- Joins the tray tower of an indoor delivery robot to its base.
- Datum: robot's centre in plan, x forward; z = 0 at the deck's underside.
- Below: four 25 mm posts, tapped M8, at (72, ±110) and (-150, ±110).
- On top: front uprights, M6 ports at (215, ±95), (215, ±115), (241.5, ±118); rear ones at (-215, ±40), (-215, ±60). Their feet need M5 at (180, ±115), (-180, ±60).
- The lowest tray's legs have 5 mm tips at (160, ±115), (-160, ±60).
- Lid: M4 at (140, ±115), (-140, ±60). Pan below: 4.2 mm screws at (120, ±110), (-195, ±110).
- Cable grommets, 20 mm holes, at (-136, 32), (30, 68).
- Loudspeakers at (-25, ±170) taper from 70 mm across at z = -6 to 52 at z = 14.
- Load: 150 N m rearward from the front uprights.
- Dry indoors; 1,000 a year.

The front uprights stand 143 mm ahead of the nearest posts, so the deck is a beam in bending. I make it from 6 mm S235, laser cut, with a 30 mm flange bent up along each side.

At the front window a flat plate would have about 3,400 mm⁴; with the flanges the section has about 69,000, some twenty times as stiff. The 150 N m then gives about 52 MPa at the flange tips, against a yield of 235.

The channel is 280 mm wide outside. Its bends, 12 mm in outer radius, pass the loudspeakers' cones by about 2 mm. The flanges stop 12 mm short of each end.

Three windows take out about 1.35 kg. Pairs of small slots leave bridges for cable ties. The feet and lid screw into tapped holes, so no nuts are needed underneath. Zinc plating follows.

The model, in build123d:

```python
"""Upper deck. A channel: its flanges carry the uprights' moments to the posts."""

from build123d import *

WALL = 3
CLEAR = {3: 3.4, 4: 4.5, 5: 5.5, 6: 6.6, 8: 9}  # ISO 273 medium
TUB_SCREWS = [(x, y) for x in (120, -195) for y in (110, -110)]
LINER_X = 202
LEDGE_HOLE = 42
PLATE_T = 6
DECK_ENDS, DECK_W, DECK_FLANGE, DECK_FLANGE_BACK = (-232, 250), 256, 30, 12
DECK_WINDOWS = [((-40, -47), 150, 114), ((-55, 78), 120, 52), ((145, -58), 90, 66)]
POSTS = [(x, y) for x in (72, -150) for y in (110, -110)]
RISERS = [(-136, 32), (30, 68)]  # where the column's supply and its Ethernet climb
GROMMET_HOLE = 20
UPRIGHT_T = 20
SLOT_PITCH = 20
UPRIGHT_X = LINER_X + WALL + UPRIGHT_T / 2
UPRIGHT_IN = UPRIGHT_X - UPRIGHT_T / 2
FIN_PORT = (26.5, 13)
FRONT_Y, REAR_Y = 105, 50
FRONT_SLOT = FRONT_Y + SLOT_PITCH / 2
REAR_SLOT = REAR_Y + SLOT_PITCH / 2
UPRIGHTS = [(1, FRONT_Y), (1, -FRONT_Y), (-1, REAR_Y), (-1, -REAR_Y)]  # end of the robot, y
SLOTS = [(1, FRONT_SLOT), (1, -FRONT_SLOT), (-1, REAR_SLOT), (-1, -REAR_SLOT)]
PORTS = [(end * UPRIGHT_X, y + s * SLOT_PITCH / 2) for end, y in UPRIGHTS for s in (1, -1)] + [(UPRIGHT_X + FIN_PORT[0], s * (FRONT_Y + FIN_PORT[1])) for s in (1, -1)]
TRAY_FEET = [(end * (LINER_X - LEDGE_HOLE), y) for end, y in SLOTS]
LID_SCREWS = [(end * 140, y) for end, y in SLOTS]
LEG_HOLE = 5.5
FOOT_SCREW_X = 25
DECK_TIES = [(-70, 32), (45, 32), (160, 24), (178, 54), (150, -4), (55, 86), (55, -86), (95, 54)]


def bent(points, t):
    """The section of a bent sheet from the corners of its middle line; the inner radius is one thickness."""
    spots = [Vector(p) for p in points]
    ways = [(b - a).normalized() for a, b in zip(spots, spots[1:])]
    lefts = [Vector(-w.Y, w.X) for w in ways]
    mitres = [lefts[0], *((a + b) / (1 + a.dot(b)) for a, b in zip(lefts, lefts[1:])), lefts[-1]]
    with BuildSketch() as section:
        with BuildLine():
            sides = []
            for side in (1, -1):
                radii = [t if side * a.cross(b).Z > 0 else 2 * t for a, b in zip(ways, ways[1:])]
                sides.append([p + m * (side * t / 2) for p, m in zip(spots, mitres)])
                FilletPolyline(*sides[-1], radius=radii)
            Line(sides[0][0], sides[1][0])
            Line(sides[0][-1], sides[1][-1])
        make_face()
    return section.sketch


def holes(*patterns):
    """Round holes from (diameter, points); a whole diameter up to 6 is a tapped hole."""
    with BuildSketch() as cut:
        for d, points in patterns:
            with Locations(points):
                Circle(d / 2)
    return cut.sketch


def tie_slots(points, angle=0):
    """A bridge between two slots, for a tie round a cable that runs at this angle to x."""
    with BuildSketch() as cut:
        with Locations([Location(point, angle) for point in points]):
            with GridLocations(0, 12, 1, 2):
                RectangleRounded(10, 6, 2)
    return cut.sketch


feet = [(end * (UPRIGHT_IN - FOOT_SCREW_X), y) for end, y in SLOTS]
(rear, front), reach, mid = DECK_ENDS, DECK_W / 2 + 1.5 * PLATE_T, PLATE_T / 2
with BuildPart() as deck:
    with BuildSketch():
        with Locations(((rear + front) / 2, 0)):
            RectangleRounded(front - rear, DECK_W, 4)
        add(holes((CLEAR[8], POSTS), (CLEAR[6], PORTS), (5, feet), (CLEAR[4], TUB_SCREWS), (4, LID_SCREWS), (LEG_HOLE, TRAY_FEET), (GROMMET_HOLE, RISERS)), mode=Mode.SUBTRACT)
        add(tie_slots(DECK_TIES), mode=Mode.SUBTRACT)
        for at, length, width in DECK_WINDOWS:
            with Locations(at):
                RectangleRounded(length, width, 15, mode=Mode.SUBTRACT)
    extrude(amount=PLATE_T)
    for side in (1, -1):
        with BuildSketch(Plane.YZ.offset(rear + DECK_FLANGE_BACK)):
            add(bent([(side * (DECK_W / 2 - 2), mid), (side * reach, mid), (side * reach, DECK_FLANGE)], PLATE_T))
        extrude(amount=front - rear - 2 * DECK_FLANGE_BACK)

result = deck.part
```
